Between a transformer's core and the steel clamp on each face lies a 3 mm gap, which this part fills so that the clamp never touches the bare edges of the core's wound strip. Taking the middle of the core's underside as datum, the face of the core's lower yoke, which the clamps hold, is 447 wide and 70.5 high; the clamp's web is flat from 2 up, above a bend of 5 mm inner radius, and ends 56 up, and two tie bolts in 13.5 mm sleeves pass 179.5 out and 44 up. The ties only squeeze the part, since the core's weight rests elsewhere; it stays beside a warm core for life, is varnished and baked with it, and 800 are needed a year.

Steel pressed on the strip's edges would join its turns electrically and let eddy currents run through the clamp. A flat insulating strip prevents that. Glass-polyester laminate is stiff enough to be squeezed by bolts and stands the varnish oven; bought 3 thick, it needs only sawing and two drilled holes.

The strip is 430 long, so it backs nearly the whole yoke face and ends 8.5 inside it at each side. It is 65 high. Its lower edge lies 2 above the core's underside, just where the clamp's bend ends; any lower, it would ride up on the bend and hold the web off. Its upper edge is 67 up, 11 above the clamp's web, so the steel's edge cannot reach the core if the parts sit a little out of place.

The holes are 14, which passes the 13.5 sleeves and lets the ties locate the strip.

The part in CadQuery (millimetres):

```python
"""Clamp liner. Keeps a clamp's web off the edges of the core's strip. Drawn lying flat: y is up, and z points from the core to the clamp.
Origin: the middle of its lower edge, on the core's face and 2 above the core's underside."""

import cadquery as cq

CLAMP_T = 5
BUILD = 35
COIL_PITCH = 188
LOOP_PLAY = 1
CORE_W = 2 * COIL_PITCH + 2 * BUILD + LOOP_PLAY
VOID_R = 9  # the core is wound in loops, one round the others; each tie passes between their rounded corners, with about 2 clear all round its sleeve
TIE_X, TIE_H, TIE_HOLE = CORE_W / 2 - BUILD - VOID_R, BUILD + VOID_R, 14
LINER_T = 3
LINER_L = 430
LINER_H = 65
LINER_LIFT = CLAMP_T - LINER_T  # from the core's underside up to the liner's lower edge, where the clamp's bend ends
SIDES = (-1, 1)

liner = (
    cq.Workplane("XY")
    .center(0, LINER_H / 2)
    .rect(LINER_L, LINER_H)
    .center(0, -LINER_H / 2)
    .pushPoints([(side * TIE_X, TIE_H - LINER_LIFT) for side in SIDES])
    .circle(TIE_HOLE / 2)
    .extrude(LINER_T)
)

result = liner
```
